Two of these discs, half a turn apart on opposed cams, do the reducing in a 25:1 cycloidal gear, so we need 2,000 a year. Ideally both places take the same piece.

From the disc's own axis: it is carried round a 0.5 mm radius circle at 3,000 rpm by a 9.998 mm cam on thirteen 3 x 6 mm rollers, which run straight on the disc. It rolls inside 26 fixed rollers of 2 mm on a 34 mm circle and must fall back one twenty-fifth of a turn each time. Eight output pins of 3.998 mm on a 23.5 mm circle, one of them on +x, take that slow turn from it.

Axial room is 6.1 mm. The worse disc carries 12 N m: up to 1,370 N at the cam and 510 N at one pin. Play goes straight into backlash. It runs in grease.

Rolling contact on the bore, the holes and the rim calls for 100Cr6, hardened. The rim is milled soft and polished after hardening, which costs less than profile grinding. Before the polish, bore and holes are ground while the disc is held by its lobes, so they follow the rim.

The rim has 25 lobes, 33 mm over the tips and 31 mm at the roots, offset 0.002 mm for play. The pin holes are 5 mm: the pin, twice the 0.5 mm throw, and 0.002 mm. With a 16 mm bore, 1.25 mm of metal remains on each side of the holes. Thickness is 6 mm, matching the rollers.

With eight holes and 25 lobes, one piece serves both cams, half a turn apart. A root and a hole share +x, so either face may lie up. Two 1.5 mm timing holes astride that line keep the lobes in step at assembly.

The part in FreeCAD (millimetres):

```python
"""Cycloid disc. A root and a hole lie on +x, so the same piece serves half a turn round on the other cam."""

from math import atan2, cos, pi, radians, sin
import FreeCAD as App
import Part
from FreeCAD import Vector

EDGE = 0.2
SIZE_CLASS = 0.002  # pins and rollers are sorted in these steps, and each set takes the largest that turn freely
LOBES = 25  # the ratio
RING_PINS = LOBES + 1
RING_PIN_PCD = 34
RING_PIN_D = 2
ECCENTRICITY = 0.5
FLANK_PLAY = SIZE_CLASS  # the lobes are milled, hardened and polished, and matched with pins instead of profile ground
DISC_T, DISC_BORE, DISC_HOLE_D = 6, 16, 5
TIMING_D, TIMING_PCD = 1.5, 26.5
CARRIER_PINS, CARRIER_PCD = 8, 23.5
TIMING_ANGLE = 180 / CARRIER_PINS
TIMING_POINTS = [Vector(TIMING_PCD / 2 * cos(radians(angle)), TIMING_PCD / 2 * sin(radians(angle)), 0) for angle in (-TIMING_ANGLE, TIMING_ANGLE)]


def rims(shape, *circles):
    """The circular edges that have one of the given (diameter, height) pairs."""
    return [
        edge
        for edge in shape.Edges
        if isinstance(edge.Curve, Part.Circle)
        and any(abs(2 * edge.Curve.Radius - d) < 1e-4 and abs(edge.Curve.Center.z - z) < 1e-4 for d, z in circles)
    ]


def lobe_point(t):
    """The disc's flank at t radians from a root: the path of a ring pin's centre, less the pin's radius."""
    radius, inset = RING_PIN_PCD / 2, RING_PIN_D / 2 + FLANK_PLAY
    normal = t - atan2(sin(LOBES * t), radius / (ECCENTRICITY * RING_PINS) - cos(LOBES * t))
    return Vector(
        radius * cos(t) - ECCENTRICITY * cos(RING_PINS * t) - inset * cos(normal),
        radius * sin(t) - ECCENTRICITY * sin(RING_PINS * t) - inset * sin(normal),
        0,
    )


pitch, samples = 2 * pi / LOBES, 40
flanks = []
for lobe in range(LOBES):
    spline = Part.BSplineCurve()
    spline.interpolate([lobe_point(pitch * (lobe - 0.5 + k / samples)) for k in range(samples + 1)])
    flanks.append(spline.toShape())
disc = Part.Face(Part.Wire(flanks)).extrude(Vector(0, 0, DISC_T))

holes = [Part.makeCylinder(DISC_BORE / 2, DISC_T)]
for i in range(CARRIER_PINS):
    angle = 2 * pi * i / CARRIER_PINS
    centre = Vector(CARRIER_PCD / 2 * cos(angle), CARRIER_PCD / 2 * sin(angle), 0)
    holes.append(Part.makeCylinder(DISC_HOLE_D / 2, DISC_T, centre))
disc = disc.cut(holes)
disc = disc.makeChamfer(EDGE, rims(disc, *[(d, z) for d in (DISC_BORE, DISC_HOLE_D) for z in (0, DISC_T)]))

# Timing holes, one to each side of the hole on +x, so that either face may lie up; the discs' pairs lie opposite each other
disc = disc.cut([Part.makeCylinder(TIMING_D / 2, DISC_T, point) for point in TIMING_POINTS])

result = disc
Part.show(result)
```
